Two of these, face to face, form a jaw that grips a busway bar. A unit has eight, which makes 24,000 a year. Each carries 10 A and should press with 15 to 40 N.

Take the mounting plate's outer face as datum, with mm toward the busway as negative.

- The pair is fixed on both sides of a tang 2 thick and 12.7 wide, which ends at 1, by one 4 mm rivet at 8.5.
- The bar is 3.2 thick and its edge lies at −8.5. The grip should land about 5 past that edge.
- Plugging pushes the leaf back, with about 10 N, onto an insulating floor at 17.5. Leave 0.2 of play there.
- At assembly the riveted pair passes through a port 15.6 wide and 14.1 high.
- The bar can arrive slightly off centre, and it has a square edge.

The air is indoor, up to 40 °C.

The leaf is spring and conductor at once, so I choose phosphor bronze, 1 mm thick and 12.7 mm wide, silver plated. At the rivet hole it carries 10 / 8.6 = 1.2 A/mm².

It lies flat on the tang, bellies outward, then leans back in at 8° to a rolled tip. Only the tip touches the bar, about 5 mm past its edge. The tips of a pair stand 2.2 mm apart, so the bar spreads each leaf by 0.5 mm. A cantilever of 22 mm, from the rivet's axis, gives 16 N; 18.5 mm, from the rivet head's edge, gives 28 N and about 245 MPa. The real force should lie between and needs a test.

Beyond the tip the leaf turns outward, as a lead-in for the square bar. A pair measures 14 mm there, just inside the port. The heel ends at 17.3 and takes the push.

24,000 a year justifies a progressive die. The 3.5 mm bend radii are gentle on hard strip.

CAD program (CadQuery, mm):

```python
"""Jaw leaf. It bellies out and leans back in, so that only its rolled tip bears on the bar."""

from math import radians, tan
import cadquery as cq

RIVET_HOLE = 4.1
BUS_BAR_Y, BUS_BAR_T = -8.5, 3.2  # edge of the bars, behind finger-safe slots
FLOOR_Y = 17.5
JAW_W, JAW_TIP, JAW_GAP, LEAF_T, LEAF_R = 12.7, 7, BUS_BAR_T - 1, 1, 3.5
JAW_WIPE, JAW_PLAY = 5, 0.4
JAW_REACH = JAW_WIPE + LEAF_R + LEAF_T - BUS_BAR_Y
HEEL_Y, KNEE_Y, BELLY_Y, LEAF_LEAN = FLOOR_Y - JAW_PLAY / 2, 2, -3.5, 8
TAIL_T = 2
JAW_RIVET_Y = 8.5


def folded(points, length, t, r):
    """Bent sheet: points lie on the middle of its section, r is the inside radius."""
    middle = [cq.Vector(y, z) for y, z in points]
    runs = [(b - a).normalized() for a, b in zip(middle, middle[1:])]
    normals = [cq.Vector(-run.y, run.x) for run in runs]
    mitres = [(m + n) * (1 / (1 + m.dot(n))) for m, n in zip(normals, normals[1:])]
    offsets = [n * (t / 2) for n in [normals[0], *mitres, normals[-1]]]
    left = [p + o for p, o in zip(middle, offsets)]
    right = [p - o for p, o in zip(middle, offsets)]

    sheet = (
        cq.Workplane("YZ", origin=(-length / 2, 0, 0))
        .polyline([(p.x, p.y) for p in left + right[::-1]])
        .close()
        .extrude(length)
    )
    for i in range(1, len(middle) - 1):
        turns_left = runs[i - 1].cross(runs[i]).z > 0
        inside, outside = (left[i], right[i]) if turns_left else (right[i], left[i])
        for corner, radius in ((inside, r), (outside, r + t)):
            bend = cq.selectors.NearestToPointSelector((0, corner.x, corner.y))
            sheet = sheet.edges(bend).fillet(radius)
    return sheet


mid_z, tip_y, roll = (TAIL_T + LEAF_T) / 2, LEAF_T / 2 - JAW_REACH, LEAF_R + LEAF_T / 2
tip_z = (JAW_GAP + LEAF_T) / 2 + roll * (1 - tan(radians(45 + LEAF_LEAN / 2)))
belly_z = tip_z + (BELLY_Y - tip_y) * tan(radians(LEAF_LEAN))
section = [(HEEL_Y, mid_z), (KNEE_Y, mid_z), (BELLY_Y, belly_z), (tip_y, tip_z), (tip_y, JAW_TIP)]
rivet_hole = (
    cq.Workplane("XY", origin=(0, JAW_RIVET_Y, 0))
    .circle(RIVET_HOLE / 2)
    .extrude(TAIL_T + LEAF_T)
)
leaf = folded(section, JAW_W, LEAF_T, LEAF_R).cut(rivet_hole)

result = leaf
```
